- Body of a tilting camera box, held from one side only. Separate plates close its front and back, and a lid its top.
- Datum: the tilt axis at the drive's output face; x runs away from the drive.
- The output has a 26 mm spigot, 3 mm high, six M6 threads, 12 mm deep, on a 40 mm circle, and a 4 mm dowel 28 mm above the axis.
- Two cameras, each 140 mm long, stand 87 mm below the axis. One is 96 wide and 116 high, at x = 105; the other 62 wide and 162 high, at x = 205. Each has two M5 threads underneath, 44 mm apart along x, at mid-length, which lies 8 mm in front of the axis (y = −8).
- A fixed box begins at x = 300. Below the axis, 170 mm are free.
- Complete box: about 9 kg, at up to 2.5 g; tilts ±30°.
- Outdoors; 12 a year.

Everything hangs on one wall, so that wall and the floor under the cameras should be one piece. A U folded from a single sheet gives this without a weld at the loaded corner.

With the centre of mass about 146 mm from the drive, 9 kg at 2.5 g makes 32 N m. Spread over six M6 screws on the 40 mm circle, the worst one pulls about 0.5 kN. Sheet of 4.76 mm is stiff enough to keep the cameras pointing true, and suits M6 × 16 screws. The material is aluminium 5052-H32, which takes the two bends, here with a 12 mm inside radius.

The U is 292 mm wide, 8 short of the fixed box, and 205 long, which leaves room for end plates and lenses. Its sides stand 178 mm high, enough for the 162 mm camera. Tilted, its lowest corner swings 138 mm from the axis, within the 170 free.

A 26.25 mm hole centres it on the spigot, and the dowel fixes its angle. The cameras' screws enter from below.

The model, in CadQuery:

```python
"""Camera shell."""

import cadquery as cq

SHEET = 4.76
CLEAR = {3: 3.4, 4: 4.5, 5: 5.5, 6: 6.6, 8: 9, 10: 11, 12: 13, 16: 16.5, 22: 22.5}
CAMERA_BOX = (292, 205, 178)
OUTPUT_SPIGOT = 26
OUTPUT_CIRCLE = 40
BEND_RADIUS = 12  # inside the bend

DOWEL_AT = (0, 28)
DOWEL_HOLE = 4.2

CAMERA_HOLES = [(-22, 0), (22, 0)]
CAMERA_Z0 = -92
POD_WINDOWS = {"thermal": (105, -18, 92), "daylight": (205, 42, 66)}  # x, z, diameter
POD_CAMERAS = [(x, -8) for x, _, _ in POD_WINDOWS.values()]

w, depth, height = CAMERA_BOX

# Bent sheet, open at the top and at both ends
inside = (
    cq.Workplane("XY", origin=(SHEET, 0, CAMERA_Z0 + SHEET))
    .box(w - 2 * SHEET, depth, height - SHEET, centered=(False, True, False))
    .edges("|Y and <Z")
    .fillet(BEND_RADIUS)
)
shell = (
    cq.Workplane("XY", origin=(0, 0, CAMERA_Z0))
    .box(w, depth, height, centered=(False, True, False))
    .edges("|Y and <Z")
    .fillet(BEND_RADIUS + SHEET)
    .cut(inside)
)

# The holes of a wall that a drive turns
shell = (
    shell.copyWorkplane(cq.Workplane("YZ"))
    .pushPoints([(0, 0)])
    .circle((OUTPUT_SPIGOT + 0.25) / 2)
    .cutBlind(SHEET)
    .polarArray(OUTPUT_CIRCLE / 2, 0, 360, 6)
    .circle(CLEAR[6] / 2)
    .cutBlind(SHEET)
    .pushPoints([DOWEL_AT])
    .circle(DOWEL_HOLE / 2)
    .cutBlind(SHEET)
)

# Camera screws through the floor
shell = (
    shell.copyWorkplane(cq.Workplane("XY", origin=(0, 0, CAMERA_Z0)))
    .pushPoints([(x + dx, y + dy) for x, y in POD_CAMERAS for dx, dy in CAMERA_HOLES])
    .circle(CLEAR[5] / 2)
    .cutBlind(SHEET)
)

result = shell
```
